Gas inlet of a 229 mm square plasma chamber. It spreads gas round the mouth, to flow rearward across shelves. Measure from the chamber's axis, and back from the mouth's frame.

- Feed: a 1/4 inch compression elbow, centred 86 mm toward the gas side, 88 mm down and 33.8 mm back. It points toward the door, 48 degrees from straight down. The tube seats 7 mm from its centre; the nut ends at 20.7 mm.
- Five clips, 14 mm wide, hold it to the frame: at ±50 mm above and below, and 70 mm down on the gas side. They touch its inner side 107.7 mm from the axis, and rise close behind it.
- A plug is welded into its far end and closes it: a 4.4 mm spigot, 3 mm long, under a 6.35 mm head.
- It slides out through a 229 mm square opening.
- At 100 sccm, outlets should match within 1.2 to 1.
- Nitrogen at 2 bar absolute fills the 16 litre chamber within a minute.
- Oxygen plasma, 120 °C.
- 150 a year.

Even flow calls for outlets that throttle far more than the pipe feeding them. Twelve 0.4 mm jets have 1.5 mm² together, against 16.3 mm² in the 4.55 mm bore. The match between jets is still to be tested.

Venting sets the other limit. With 2 bar absolute in the ring, the jets pass about 1.5 x 0.2 x 2 = 0.6 l/s, or 16 litres in some 27 s.

The ring is one length of 1/4 inch 316 tube, which suits the compression elbow and stands bare in oxygen. It measures 228 mm over its sides, 0.5 mm clear of the opening all round, and stops short of the fourth corner to leave the elbow free.

Each side has three jets, facing rearward. Above and below they are shifted 15 mm sideways, because jets at ±50 mm would blow straight at the clips.

The inlet's 12.7 mm bend leaves 6.4 mm of straight tube outside the elbow, enough for its nut.

CAD program (FreeCAD, mm):

```python
"""Jet ring, without the plug in its far end.

x and z are measured from the chamber's axis, with the gas side toward -x and z upward.
y runs toward the door; the back of the mouth's frame lies on y = 370.8.
"""

import math
import FreeCAD as App
import Part
from FreeCAD import Vector

ROOM = 229
INNER = ROOM / 2
LIP_W = 228
TUBE, TUBE_BORE, TUBE_BEND = 6.35, 4.55, 12.7
SOCKET = 8
ELBOW_A = 21
ELBOW_B = 15
GAS_Y, GAS_Z = 337, -88
GAS_PORT_L = 7.5
ELBOW_IN_X = -INNER + GAS_PORT_L + ELBOW_A
ELBOW_LEAN = 48  # from straight down, toward the door
ELBOW_WAY = Vector(0, math.sin(math.radians(ELBOW_LEAN)), -math.cos(math.radians(ELBOW_LEAN)))
RING = (LIP_W - TUBE) / 2
RING_Y = GAS_Y + (RING + GAS_Z) * math.tan(math.radians(ELBOW_LEAN))
RING_BEND = 28
RING_END = -80
JET_D = 0.4  # the jets throttle, not the tube: at 100 sccm the first passes 1.2 times the last at most
JETS = [spot for a in (-50, 0, 50) for b in (-RING, RING) for spot in ((a + 15, b), (b, a))]  # x, z
RING_PATH = [Vector(ELBOW_IN_X, GAS_Y, GAS_Z) + ELBOW_WAY * (ELBOW_B - SOCKET),
             *[Vector(x, RING_Y, z) for x, z in ((ELBOW_IN_X, -RING), (RING, -RING), (RING, RING), (-RING, RING), (-RING, RING_END))]]
PY = Vector(0, 1, 0)


def rounded_path(points, radii):
    """Joins the points with lines and rounds the corners, which are all square."""
    edges = []
    start = points[0]
    for before, corner, after, radius in zip(points, points[1:], points[2:], radii):
        back = (before - corner).normalize()
        ahead = (after - corner).normalize()
        a = corner + back * radius
        b = corner + ahead * radius
        middle = corner + (back + ahead) * (radius * (1 - math.sqrt(0.5)))
        edges.append(Part.LineSegment(start, a).toShape())
        edges.append(Part.Arc(a, middle, b).toShape())
        start = b
    edges.append(Part.LineSegment(start, points[-1]).toShape())
    return Part.Wire(edges)


def rod_along(path, d):
    profile = Part.Wire(Part.makeCircle(d / 2, RING_PATH[0], RING_PATH[1] - RING_PATH[0]))
    return path.makePipeShell([profile], True, False)


path = rounded_path(RING_PATH, [TUBE_BEND, RING_BEND, RING_BEND, RING_BEND])
ring = rod_along(path, TUBE).cut(rod_along(path, TUBE_BORE))
jets = [Part.makeCylinder(JET_D / 2, TUBE, Vector(x, RING_Y - TUBE, z), PY) for x, z in JETS]
ring = ring.cut(Part.makeCompound(jets))

result = ring
Part.show(result)
```
